Each front door of a large transporter carries an emergency stop button. People must be able to hit it with a gloved hand, but it must not stand out where a passing load could catch it.

The door is 4 mm sheet. Use its back as the depth datum and the button's axis as the other. The button has a 22 mm stem and a 40 mm head that stands 39 mm above its mounting face. Its contacts reach 45 mm behind that face, and a nut tightens from behind.

A stiffening rib crosses the door's back 86 mm above the axis. Elsewhere you have 80 mm to each side and 100 mm below, and may go 60 mm deep. The door's opening will be cut to match, and the recess will be welded to the door's back.

A blow of the hand is the only load. Splashes occur. We need eight a year, and one design must fit both doors.

Depth comes first. The floor lies 42 mm behind the door's back, or 46 mm below its outer face, so the 39 mm button ends 7 mm below the surface. Nothing sliding past can catch it.

The inside is 90 mm wide and 135 high. That leaves 25 mm beside the head and 47 mm above and below it, so a gloved hand can strike it and also twist it free. Outside, the upper wall ends 69.5 mm above the axis, clear of the rib.

I make it as a tray of 2 mm S235, laser cut and folded. The four walls stand close round the button and stiffen the floor against a blow. The corners are notched for folding and then welded shut, and the rim is welded to the door all round, which keeps splashes out of the housing. Walls that stopped 4 mm short of the corner from rim to floor would leave a gap of 5.7 mm, too wide to close with weld alone in 2 mm sheet. So I notch only the bends. Above them each wall runs on to 0.5 mm from the corner, which leaves a gap of 0.7 mm to weld. The notch at its foot is a hole 2.5 mm wide each way, and the same weld fills it before the recess goes onto the door.

One 22.3 mm hole in the middle takes the stem. The tray is symmetrical, so the same part fits the left and right doors.

CAD program (CadQuery, mm):

```python
"""Stop recess."""

import cadquery as cq

TRAY_T, TRAY_NOTCH, CORNER_GAP = 2, 0.5, 0.5  # the notch reaches so far past the bends, and the walls stop so far short of the corner
STOP_TRAY = (90, 135, 42)
PANEL_HOLE = 22.3


def folded(across, along, depth, t):
    """A sheet folded up square along both sides, open at the top and the ends; the inside radius is t."""
    outer = (
        cq.Workplane("XY", origin=(0, 0, -depth - t))
        .box(across + 2 * t, along, depth + t, centered=(True, True, False))
        .edges("|Y and <Z")
        .fillet(2 * t)
    )
    inner = (
        cq.Workplane("XY", origin=(0, 0, -depth))
        .box(across, along, depth, centered=(True, True, False))
        .edges("|Y and <Z")
        .fillet(t)
    )
    return outer.cut(inner)


size = STOP_TRAY
d = PANEL_HOLE

w, h, depth = size
t, keep = TRAY_T, TRAY_T + TRAY_NOTCH

# above the bends the walls run on nearly to the corners, which are welded shut
walls = (
    cq.Workplane("XY")
    .rect(w + 2 * t, h - 2 * CORNER_GAP)
    .extrude(t - depth)
    .union(cq.Workplane("XY").rect(w - 2 * CORNER_GAP, h + 2 * t).extrude(t - depth))
    .cut(cq.Workplane("XY").rect(w, h).extrude(t - depth))
)

recess = (
    folded(w, h - 2 * keep, depth, t)
    .union(folded(h, w - 2 * keep, depth, t).rotate((0, 0, 0), (0, 0, 1), 90))
    .union(walls)
    .faces("<Z")
    .workplane(origin=(0, 0, 0))
    .hole(d)
)

result = recess
```
